Where coil ends of two phases lie on top of each other in a 400 V servo motor, a layer must keep them apart. The lower phase forms three taped arcs from 38.7 to 47.2 mm from the axis. Six legs rise to them from the slots at 30, 90, 150, 210, 270 and 330 degrees. They come in as far as 31.5 mm, their tops are bare, and each fills a 20 degree sector less 1.5 mm on either side. The other phase crosses over arcs and legs, but not over the leg at 30 degrees. Legs of the phases above rise past this layer from the slots between, 31.5 to 38.5 mm from the axis and 3 mm from the nearest leg of the lower phase. The lower phase's own lead rises from the leg at 30 degrees, and its star link lies between that leg and the one at 90. The rotor must pass through a 60 mm bore, the winding reaches 145 °C, and any thickness makes the motor longer. Yearly need: 12,000.

A flat layer between two flat tiers can be a simple die-cut sheet. Polyester laminate 0.3 mm thick stands the heat, bonds with the impregnating resin and adds little height.

The ring runs from 38.7 to 47.2 mm radius and covers the taped bundle exactly. Tape alone doesn't protect the legs, so five tongues reach inward over them to 30.2 mm. That is past the copper and still outside the bore. Each tongue overhangs its leg by 2.5 mm on both sides, so a wire that shifts during pressing still meets laminate. That leaves 0.5 mm to the next phase's leg, which the ring clears by 0.2 mm. Their inner corners are rounded by 1.5 mm so that they don't catch.

The ring is open for 55 degrees, from 21 to 76, so it can be laid in after the leads are in place. The leg at 30 degrees lies in that opening and gets no tongue, since the other phase doesn't cross it; the leads there rely on sleeves of their own.

The part in CadQuery (millimetres):

```python
"""Phase barrier."""

import math
import cadquery as cq

FRAME = 115
SLOTS = 18
SLOT_ANGLE = 360 / SLOTS
PAPER_T = 0.3
SLEEVE_T = 0.2
BARRIER_BORE, TONGUE_OVER = 60.4, 2.5
POLES = 6
COIL_SPAN = 360 / POLES
LEG_R = (31.5, 38.5)
LEG_GAP = 3
CROSSING_GAP = 2 * SLEEVE_T
COIL_END_R = {"V": (LEG_R[1] + CROSSING_GAP, 47), "W": (LEG_R[1] + CROSSING_GAP, 47), "U": (LEG_R[0], 43)}
BARRIER_R = COIL_END_R["V"][1] + SLEEVE_T


def polar(radius, degrees):
    return radius * math.cos(math.radians(degrees)), radius * math.sin(math.radians(degrees))


def fan(over, inner, outer, thickness, radius=0):
    """One slot's pitch, with its sides so far past the middles of the teeth."""
    inner_angle = SLOT_ANGLE / 2 + math.degrees(math.asin(over / inner))
    outer_angle = SLOT_ANGLE / 2 + math.degrees(math.asin(over / outer))
    body = (
        cq.Workplane("XY")
        .moveTo(*polar(inner, -inner_angle))
        .lineTo(*polar(outer, -outer_angle))
        .threePointArc((outer, 0), polar(outer, outer_angle))
        .lineTo(*polar(inner, inner_angle))
        .threePointArc((inner, 0), polar(inner, -inner_angle))
        .close()
        .extrude(thickness)
    )
    if radius:
        body = body.edges("|Z").edges("<X").fillet(radius)
    return body


def phase_barrier():
    """A ring over one tier, with a tongue that overhangs each bare leg; open from the phase's line end to its star end, for the leads."""
    tongue = fan(TONGUE_OVER - LEG_GAP / 2, BARRIER_BORE / 2, BARRIER_R - 2, PAPER_T, 1.5)
    start = (COIL_SPAN - SLOT_ANGLE) / 2 + 1
    end = start + COIL_SPAN - 5
    opening = (
        cq.Workplane("XY")
        .polyline([(0, 0), polar(FRAME, start), polar(FRAME, end)])
        .close()
        .extrude(PAPER_T)
    )
    body = (
        cq.Workplane("XY")
        .circle(BARRIER_R)
        .circle(COIL_END_R["V"][0] - SLEEVE_T)
        .extrude(PAPER_T)
        .cut(opening)
    )
    for i in range(POLES - 1):
        body = body.union(tongue.rotate((0, 0, 0), (0, 0, 1), (1.5 + i) * COIL_SPAN))
    return body


result = phase_barrier()
```
